We need the end piece that joins a hydraulic rod to a jaw's tail, 300 a year. Datum: the pin's centre. The rod is 5 mm, and its shoulder stops 10 mm from the pin; beyond the shoulder it has a 4 mm long M3 end, whose first millimetre is a thread relief. The jaw's tail is 4 mm thick, swings 26° about the pin and reaches up to 5.6 mm from it towards the rod. The pin is 4 mm, with a 7 mm head and a 7 mm collar made for a grip of 9 mm. The rod pushes with 356 N and pulls with about 300 N. Everything works in wet dust, and the fork shows on the outside of the tool.

Loads are light, so the neighbours and the machining set the shape. I use 303 bar: it resists rust without paint and cuts well. A cone and the M3 thread are turned first, then flats, nose, eye and slot are milled.

The slot is 4.4 mm wide, 0.2 mm clear on each side of the tail, and its floor is 6 mm from the pin, so the tail clears it by 0.4 mm. With 9 mm over the flats for the pin's grip, each cheek is 2.3 mm thick. The pin then presses at 356 N / (4 × 4.6 mm) = 19 MPa. The nose is rounded at 4.7 mm, which leaves 2.7 mm of metal round the hole.

The thread runs the 4 mm from neck to slot, and 3 mm of it grips. In the pull, 300 N over that length of M3 is only about 15 MPa of shear. The push goes through the rod's shoulder onto the 5.4 mm neck, so the thread doesn't feel it.

CAD program (CadQuery, mm):

```python
"""Rod fork. The origin is on its pin."""

import cadquery as cq

TAIL_T = 4
TAIL_PIN_D = 4
SIDE_PLAY = 0.2
FORK_W, FORK_SLOT = 9, TAIL_T + 2 * SIDE_PLAY
ROD_THREAD_D = 3
ROD_FORK_L, ROD_FORK_H, ROD_FORK_D, ROD_FORK_NECK_D, ROD_FORK_CONE_L, ROD_FORK_SLOT_END = 10, 9.4, 12.5, 5.4, 6.4, 6

ROD_FORK_OUTSIDE = [(ROD_FORK_NECK_D / 2, -ROD_FORK_L), (ROD_FORK_D / 2, ROD_FORK_CONE_L - ROD_FORK_L), (ROD_FORK_D / 2, ROD_FORK_H / 2)]

rod_fork_outline = (
    cq.Workplane("XZ")
    .center(0, -ROD_FORK_L)
    .slot2D(2 * ROD_FORK_L + ROD_FORK_H, ROD_FORK_H, 90)
    .extrude(FORK_W / 2, both=True)
)
slot = (
    cq.Workplane("XY")
    .workplane(offset=-ROD_FORK_SLOT_END)
    .rect(2 * ROD_FORK_D, FORK_SLOT)
    .extrude(2 * ROD_FORK_D)
)
thread = cq.Workplane("XY").circle(ROD_THREAD_D / 2).extrude(-ROD_FORK_L)
pin_hole = cq.Workplane("XZ").circle(TAIL_PIN_D / 2).extrude(FORK_W, both=True)

fork = (
    cq.Workplane("XZ")
    .polyline([(0, -ROD_FORK_L), *ROD_FORK_OUTSIDE, (0, ROD_FORK_H / 2)])
    .close()
    .revolve(360, (0, 0, 0), (0, 1, 0))
    .intersect(rod_fork_outline)
    .cut(slot)
    .cut(thread)
    .cut(pin_hole)
)

result = fork
```
